In a hand-operated slide, a stainless pinion shaft of 4.96 mm turns in an aluminium table and needs a bearing on the knob's side. The table's bore is 9 mm, open at the side face, y 20. The pinion's teeth are 8.8 mm across the tips, go in through that bore first, and end at y 3. The knob begins at y 21.5. Apart from this part, nothing keeps the pinion from sliding out. It turns slowly, by hand, and sees little load. Ten a year.

Because the teeth pass through the bore first, the bearing must fill the full 9 mm afterwards. I make a plain bush, 9.04 mm outside for a press fit, with a 0.3 mm chamfer to start it.

It reaches in 16.9 mm and ends at y 3.1, so its inner end stands 0.1 mm from the teeth and keeps the pinion in place. A flange 11 mm across and 1 mm thick stops the pressing at the right depth and leaves 0.5 mm to the knob.

The bore is 5.02 mm. The 0.06 mm of play on the shaft allows for the bush closing a little when pressed in. Brass runs well on stainless steel at hand speed. Turning and reaming in one chucking keep bore and outside concentric.

The model, in CadQuery:

```python
"""Pinion bush. Its z 0 lies on the table's side face, the brief's y 20, and z points out toward the knob."""

import cadquery as cq

SLIP = 0.02
LEAD_IN = 0.3
SHAFT_D = 5
SLIDE_W = 40
PINION_W = 6
BUSH_D = 9
BUSH_GRIP = 0.04
BUSH_Y = PINION_W / 2 + 0.1
BUSH_FLANGE_D = 11
BUSH_FLANGE_T = 1


length = SLIDE_W / 2 - BUSH_Y
bush = (
    cq.Workplane("XY")
    .circle((BUSH_D + BUSH_GRIP) / 2)
    .extrude(-length)
    .union(cq.Workplane("XY").circle(BUSH_FLANGE_D / 2).extrude(BUSH_FLANGE_T))
    .faces("<Z")
    .edges()
    .chamfer(LEAD_IN)
    .cut(
        cq.Workplane("XY", origin=(0, 0, -length))
        .circle((SHAFT_D + SLIP) / 2)
        .extrude(length + BUSH_FLANGE_T)
    )
)

result = bush
```
